Liquid leaves a drone's HDPE tank through two of these fittings, each with a pump hung on it by a hand nut. Measured outward from the tank's outer face: the tank has a 25 mm hole in a 3 mm wall; the nut's lip, with a bore of just under 30 mm, lies between 6 and 10 mm and pulls outward on the fitting; and a flat rubber seal of 22 x 44 mm is pressed against it at 14 mm. Each passes 20 L/min of pesticide or fertiliser and carries about 0.5 kg of pump, centred some 75 mm out, through 2 g landings. With 3,000 drones a year, 6,000 are needed.

A leak here would empty the tank, so I weld the fitting on instead of sealing a thread. That calls for the tank's own material, HDPE, and a round shape that can be spun against the wall. It is injection moulded, because the seal needs a flatter face than a rotomoulded tank can give.

A 24.8 mm plug centres it in the tank's hole. The neck is 28.4 mm, which clears the nut's lip, and the flange is 44 mm wide and 4 mm thick, as wide as the seal. The nut can't pass that flange, so it goes over the neck before welding.

The bore widens from 19.4 to 21.2 mm for draft. At its narrow end, 20 L/min flows at 1.1 m/s, slow enough for a pump's inlet. In a landing the pump bends the neck by 10 N x 75 mm = 0.75 N m, under 1 MPa. The gate sits on the flange's rim, clear of the sealing face.

The part in CadQuery (millimetres):

```python
"""Tank outlet."""

import cadquery as cq

TANK_WALL = 3

OUTLET_D = 25
OUTLET_FACE = 14

# (radius, z)
half_section = [
    (9.7, -TANK_WALL),
    (OUTLET_D / 2 - 0.15, -TANK_WALL),
    (OUTLET_D / 2 - 0.05, 0),
    (14.2, 0),
    (14.4, 10),
    (21.9, 10),
    (22, OUTLET_FACE),
    (10.6, OUTLET_FACE),
]

outlet = cq.Workplane("XZ").polyline(half_section).close().revolve(360, (0, 0, 0), (0, 1, 0))

result = outlet
```
